A stator stack, 9 mm high, needs insulation between its steel and its coils. One shape must serve both ends, so we need 400,000 a year for 200,000 motors. Datum, in mm: the axis and the stack's end face. The stack has a yoke of radius 8, four arms 4.8 wide, pole tips from radius 14.4 outward and slot mouths 2.4 wide. Each arm takes 32 turns of 0.53 wire, piled 3.1 deep. A magnet turns round the stack at radius 17. At the upper end a circuit board rests 4.1 above the steel, and a fixed tube head of radius 6.5 passes through the centre. Two 1 mm terminal pins, at radius 9.8 and at 45° and 135°, tie the wire ends to the board. At the lower end, between radii 5 and 15.5, moving parts come within 5 of the steel. The copper gets hot. UL 94 V-0.

Hot copper and soldered pins call for PBT-GF30 V0. Every wall stands along the pull, so a plain two-part mould can make it. Straight walls would drag in the mould, so all but the pin holes taper by 0.5° from the stack's end face toward their free ends. This takes at most 0.04 mm off a face; the liners, 0.8 mm thick at the root, keep 0.72 mm at their ends. The end plate's openings run on in line with the liners' inner faces, so that one core forms both.

An end plate 0.8 mm thick covers the arms and the inner part of the tips, where the wire lies. Liners reach 4.4 mm into the slots; two halves leave a 0.2 mm gap in the 9 mm stack, so they never hold each other off the steel.

The coils rise to 0.8 + 3.1 = 3.9 mm. An outer cheek of that height keeps them from the magnet. The inner collar is 4.1 mm high: it carries the board and holds it 0.2 mm off the copper. At the lower end the same collar still clears the moving parts by at least 0.9 mm. Its inner radius of 7.8 mm passes the tube head.

Two bosses, 2.8 mm across and as high, grow from the collar at the pins' places. Their holes are 0.99 mm, a light press on the pins.

The model, in FreeCAD:

```python
"""Bobbin."""

import math
import FreeCAD as App
import Part
from FreeCAD import Vector

TIGHT = 0.01
DRAFT = 0.5  # degrees, from the stack's end face toward every free end; only the pin holes are straight
POLES = 4
TIP_R = 14.4
YOKE_R = 8
ARM_W = 4.8
SLOT_W = 2.4
BOBBIN_T, LINER_H, COLLAR_H, COLLAR_T, CHEEK_H, PIN_BOSS_D, PIN_BOSS_H = 0.8, 4.4, 4.1, 1.05, 3.9, 2.8, 2.8
PIN_D = 1
PIN_R = 9.8
PIN_ANGLES = [135, 45]  # in neighbouring slots, so that the board, right side up, fits at one angle only


def turned(shape, angle):
    return shape.rotated(Vector(0, 0, 0), Vector(0, 0, 1), angle)


def ring(outside, inside, height):
    """A round wall that tapers upward on both faces."""
    lean = height * math.tan(math.radians(DRAFT))
    wall = Part.makeCone(outside, outside - lean, height).cut(Part.makeCone(inside, inside + lean, height))
    return turned(wall, -45)  # the seam falls in a slot mouth


def slots(inset, bottom, top, draft):
    """The winding room between the stator's arms, inset at z = 0. It widens upward, or downward where the draft is negative."""
    outlines = []
    for z in (bottom, top):
        wider = z * math.tan(math.radians(draft))
        side = ARM_W / 2 + inset - wider
        quarter = Part.makeBox(TIP_R, TIP_R, 1, Vector(side, side, z))
        outer = Part.makeCylinder(TIP_R - inset + wider, 1, Vector(0, 0, z))
        inner = Part.makeCylinder(YOKE_R + inset - wider, 1, Vector(0, 0, z))
        room = outer.cut(inner).common(quarter).Solids[0]
        upright = [e for e in room.Edges if e.BoundBox.ZLength > 0.5]
        room = room.makeFillet(0.5 + wider, upright)
        floor = min(room.Faces, key=lambda f: f.CenterOfMass.z)
        outlines.append(floor.OuterWire)
    slot = Part.makeLoft(outlines, True, True)
    return [turned(slot, 360 * k / POLES) for k in range(POLES)]


def slot_mouths():
    """The gaps between the arms' tips, which widen both upward and downward from z = 0."""
    height = 2 * LINER_H
    near = SLOT_W / 2
    far = near + height * math.tan(math.radians(DRAFT))
    section = [(near, 0), (far, height), (-far, height), (-near, 0), (-far, -height), (far, -height), (near, 0)]
    outline = Part.makePolygon([Vector(TIP_R + 1 - 3, y, z) for y, z in section])
    mouth = Part.Face(outline).extrude(Vector(6, 0, 0))
    return [turned(mouth, 45 + 360 * k / POLES) for k in range(POLES)]


lined = BOBBIN_T + 0.05
bobbin = ring(TIP_R + 1, YOKE_R, BOBBIN_T)  # end plate, which runs into the collar
for outside, height in ((YOKE_R + lined, COLLAR_H), (TIP_R + 0.2, CHEEK_H)):  # collar and cheeks
    bobbin = bobbin.fuse(ring(outside, outside - COLLAR_T, height)).removeSplitter()
bobbin = bobbin.fuse(slots(0.05, -LINER_H, 0, DRAFT)).removeSplitter()  # the liners, still filled
bobbin = bobbin.cut(slots(lined, -2 * LINER_H, LINER_H, -DRAFT))  # opens the liners and the end plate
bobbin = bobbin.cut(slot_mouths())

boss_lean = PIN_BOSS_H * math.tan(math.radians(DRAFT))
boss = Part.makeCone(PIN_BOSS_D / 2, PIN_BOSS_D / 2 - boss_lean, PIN_BOSS_H, Vector(-PIN_R, 0, 0))  # the seam falls in the collar
hole = Part.makeCylinder((PIN_D - TIGHT) / 2, 2 * LINER_H, Vector(-PIN_R, 0, -LINER_H))
bosses = [turned(boss, angle - 180) for angle in PIN_ANGLES]
holes = [turned(hole, angle - 180) for angle in PIN_ANGLES]
result = bobbin.fuse(bosses).cut(holes).removeSplitter()
Part.show(result)
```
